Four output transistors in a power supply give off 5 W each and need cooling. They are insulated TO-220 packages, 10.2 mm wide, in a row at 11.5 pitch, each held by an M3 screw. Their bodies should start 5 to 8 mm above the board, which puts the screws 17.6 to 20.6 up.

Datum: the plane of the transistors' backs, at the board's top face. Fan air flows along the row. You have 60 mm along it and 24 mm out from the datum plane. The lid's insulating film is 33.6 above the board. Bare earthed metal begins 23.7 out from 31 up, and 25 out at 29.2 up; keep 3 mm from it. Leave extra surface distance between the sink's foot and the transistors' solder pads.

M3 x 8 screws come up through the 2 mm board to hold it. We need 200,000 a year.

Air runs along the row, so the fins can too, and one extruded section sawn to length does the job: aluminium 6063-T6, drilled and tapped. The four packages span 3 × 11.5 + 10.2 = 44.7 mm, which sets the length at 46.

The section is 32 high and 23 deep. Its 7 mm base gives the transistor screws a full thread. Seven fins, 1.3 thick with 3.6 gaps, offer about 10,000 mm². With an assumed 50 W/m²K, 20 W raises them about 40 K above the air; to be measured.

The transistor holes are 19.1 up, midway between two fins, so drill and screw come out in a gap. The top fin is cut back to 20.5, which keeps 3.2 mm from the earthed step.

Two M3 holes in the foot are threaded 7 deep; the screws use 6. A rebate 1.4 deep and 2.5 high along the foot lengthens the path to the solder pads.

CAD program (CadQuery, mm):

```python
"""Secondary heat sink."""

import cadquery as cq

SINK_W = 23
SINK_H = 32
SINK_BASE = 7
REBATE = (1.4, 2.5)
FIN, FIN_PITCH, FINS, TOP_FIN = 1.3, 4.9, 7, 20.5  # the top fin keeps 3 from the cover's step
SINK_SCREW_X, SINK_TAP = -(SINK_BASE + REBATE[0]) / 2, 7
DEVICE_Z = SINK_H - FIN / 2 - 2.5 * FIN_PITCH
PRIMARY_SINK, SECONDARY_SINK = (142, 230), (35, 81)
RECTIFIER_Y = [40.75 + 11.5 * k for k in range(4)]
SINK_SCREW_Y = {(a, b): (a + (b - a) / 4, b - (b - a) / 4) for a, b in (PRIMARY_SINK, SECONDARY_SINK)}


def across(y):
    """The plane at y, sketched in x and z; its normal points to the rear."""
    return cq.Workplane("XZ", origin=(0, y, 0))


ends = SECONDARY_SINK
devices = RECTIFIER_Y
length = ends[1] - ends[0]

# x from the devices' face, z up from the board
base = across(ends[1]).moveTo(-SINK_BASE, 0).rect(SINK_BASE, SINK_H, centered=False).extrude(length)
fins = (
    across(ends[1])
    .pushPoints([(-SINK_W, SINK_H - k * FIN_PITCH - FIN) for k in range(1, FINS)])
    .rect(SINK_W, FIN, centered=False)
    .extrude(length)
)
top_fin = across(ends[1]).moveTo(-TOP_FIN, SINK_H - FIN).rect(TOP_FIN, FIN, centered=False).extrude(length)
# creepage from the devices' pads, and room for a thermistor
rebate = across(ends[1]).moveTo(-REBATE[0], 0).rect(*REBATE, centered=False).extrude(length)

sink = base.union(fins).union(top_fin).cut(rebate).edges("|Y").fillet(0.5)

device_holes = (
    cq.Workplane("YZ")
    .pushPoints([(y, DEVICE_Z) for y in devices])
    .circle(1.5)
    .extrude(-(SINK_BASE + 0.6))
)
screws = [(SINK_SCREW_X, y) for y in SINK_SCREW_Y[ends]]
screw_holes = cq.Workplane("XY").pushPoints(screws).circle(1.5).extrude(SINK_TAP)
screw_ends = cq.Workplane("XY").pushPoints(screws).circle(1.25).extrude(SINK_TAP + 1.5)

result = sink.cut(device_holes).cut(screw_holes).cut(screw_ends)
```
